- Main body of a switchable magnetic gripper. It carries flux from two magnet stacks down to the work, as one pole at +x and one at −x, with as little leakage between them as possible.
- Datum: centre of the foot, z up, y along the row.
- Stacks on x = 0, y = ±39.625: a fixed 70 mm magnet from z = 1.6 to 21.6, bonded in, and a turning one from 22.1 to 45.1. A drive bar of 34.4 mm radius turns above, up to z = 51.1.
- A 72 mm disc, 1.5 thick, closes each stack from below. A 6 × 16 pin at x = 36 clocks each fixed magnet.
- Shoes below and drive head above, at z = 52.5: M8 at x = ±35, y = 0 and ±79.25. Two 8 mm dowels at (±40, 11) guide the head.
- Robot bracket: M8 at x = ±25, z = 25, on both ends.
- Pull 8,363 N downward. Width limit 110 mm.
- 300 a year.

The block has to conduct from side to foot and insulate across the middle, and one piece of steel can do both if the bridges are thin enough to saturate. I mill it from S235 flat bar, 96 × 177.5 × 52.5, and grind the foot so the shoes seat without an air gap.

The upper bores are 71 mm, which gives the turning magnets 0.5 mm a side and leaves 12.5 mm side walls. The lower bores are 70.2 for bonding.

On the centre line, solid steel between and beyond the bores would total about 35 mm. Three holes, 6.4 mm in the middle and 11.6 at the ends, cut that to webs of about 1 mm each beside the upper bores. The holes stop 2.5 mm above the foot, so dirt can't enter from below; that floor leaks a little.

The dowel holes sit 11 mm off the middle, so the head fits one way round. Spare M8 holes in the sides stop short of the end holes.

The part in CadQuery (millimetres):

```python
"""Magnet housing. Two soft steel poles in one block, joined by thin webs on the centre line."""

from math import radians, tan
import cadquery as cq

SIDES = (-1, 1)
THREADS = {2: (0.4, 1.6), 3: (0.5, 2.5), 4: (0.7, 3.3), 5: (0.8, 4.2), 6: (1, 5), 8: (1.25, 6.8)}
RUN_OUT = 2.5  # pitches of core hole under a blind thread
DRILL_POINT = 118
MOUTH = 0.3  # chamfer on tapped and reamed holes and on outer edges
LEAD_IN = 0.5  # chamfer on seats
WIDTH, LENGTH = 96, 177.5
PITCH = 79.25
REAR, FRONT = PITCH / 2, -PITCH / 2
AXES = [(0, REAR), (0, FRONT)]
SCREW_ROW = 35
SCREWS = [(s * SCREW_ROW, y) for y in (-PITCH, 0, PITCH) for s in SIDES]  # one pattern for shoes and drive head
DOWEL_D = 8
DOWEL_GRIP = 14
DOWELS = [(s * 40, 11) for s in SIDES]  # off the middle, so that the head fits one way round
PIN_PRESS, PIN_SLIP = -0.02, 0.03  # reamer sizes about a pin's diameter
MAGNET_D = 70
FIXED_H = 20
CLOCK_D = 6
CLOCK_L = 16
CLOCK_R = 36
DISC_D = 72
DISC_T = 1.5
POLE_H = 52.5
BORE_D, FIXED_BORE_D = MAGNET_D + 1, MAGNET_D + 0.2  # the turning magnet runs clear of the wall, the fixed one is bonded to it
DISC_SEAT = DISC_T + 0.1
BORE_STEP = DISC_SEAT + FIXED_H - 0.5
CLOCK_DEPTH = DISC_SEAT + CLOCK_L + 0.5
BARRIERS = [(0, 6.4), (-81.9, 11.6), (81.9, 11.6)]  # y and d of the holes that thin the webs between the poles
BARRIER_DEPTH = 50  # flat-bottomed and blind, so that no dirt comes in from below
MOUNT_Z = 25  # end and side holes, over the foot
POLE_END_X, POLE_SIDE_Y = 25, 71
POLE_END_DEPTH, POLE_TOP_DEPTH, POLE_FOOT_DEPTH = 15, 17, 15
POLE_SIDE_DEPTH = 13  # stops short of the end holes
CLOCKS = [(x + CLOCK_R, y) for x, y in AXES]


def turned(outline):
    """A solid of revolution about z from (radius, z) corners."""
    return cq.Workplane("XZ").polyline(outline).close().revolve(360, (0, 0, 0), (0, 1, 0)).val()


def point_length(d):
    return d / 2 / tan(radians(DRILL_POINT / 2))


def seat(d, depth, mouth=LEAD_IN):
    """A flat-bottomed bore down from z = 0 with its lead-in."""
    return turned([(0, 0), (d / 2 + mouth, 0), (d / 2, -mouth), (d / 2, -depth), (0, -depth)])


def core_depth(size, depth):
    return depth + RUN_OUT * THREADS[size][0]


def tapped_hole(size, depth):
    """A blind thread down from z = 0 over its core hole."""
    r, core, bottom = size / 2, THREADS[size][1], core_depth(size, depth)
    return turned([(0, 0), (r + MOUTH, 0), (r, -MOUTH), (r, -depth), (core / 2, -depth), (core / 2, -bottom), (0, -bottom - point_length(core))])


def reamed_hole(d, depth):
    """A blind reamed hole down from z = 0 over its pilot hole."""
    r, pilot = d / 2, round(d) - 0.2
    return turned([(0, 0), (r + MOUTH, 0), (r, -MOUTH), (r, -depth), (pilot / 2, -depth), (pilot / 2, -depth - 1), (0, -depth - 1 - point_length(pilot))])


def sink(body, face, spots, tool, z=0, below=0):
    """Cut a tool into a face at each spot, measured on the face from the centre line at height z."""
    return (
        body.faces(face)
        .workplane(offset=-below, origin=(0, 0, z))
        .pushPoints(spots)
        .cutEach(lambda loc: tool.moved(loc), True)
    )


housing = (
    cq.Workplane("XY")
    .box(WIDTH, LENGTH, POLE_H, centered=(True, True, False))
    .faces("|Z")
    .edges()
    .chamfer(MOUTH)
)
housing = sink(housing, ">Z", AXES, seat(BORE_D, POLE_H - BORE_STEP))
housing = sink(housing, ">Z", AXES, seat(FIXED_BORE_D, BORE_STEP, (BORE_D - FIXED_BORE_D) / 2), below=POLE_H - BORE_STEP)
housing = sink(housing, "<Z", AXES, seat(DISC_D, DISC_SEAT, MOUTH))
housing = sink(housing, "<Z", CLOCKS, reamed_hole(CLOCK_D + PIN_SLIP, CLOCK_DEPTH))
for y, d in BARRIERS:
    housing = sink(housing, ">Z", [(0, y)], seat(d, BARRIER_DEPTH, MOUTH))
housing = sink(housing, ">Z", SCREWS, tapped_hole(8, POLE_TOP_DEPTH))
housing = sink(housing, ">Z", DOWELS, reamed_hole(DOWEL_D + PIN_PRESS, DOWEL_GRIP))
housing = sink(housing, "<Z", SCREWS, tapped_hole(8, POLE_FOOT_DEPTH))
# M8 x 1.25 for the robot's bracket
for end in ("<Y", ">Y"):
    housing = sink(housing, end, [(s * POLE_END_X, 0) for s in SIDES], tapped_hole(8, POLE_END_DEPTH), z=MOUNT_Z)
for side in ("<X", ">X"):
    housing = sink(housing, side, [(s * POLE_SIDE_Y, 0) for s in SIDES], tapped_hole(8, POLE_SIDE_DEPTH), z=MOUNT_Z)

result = housing
```
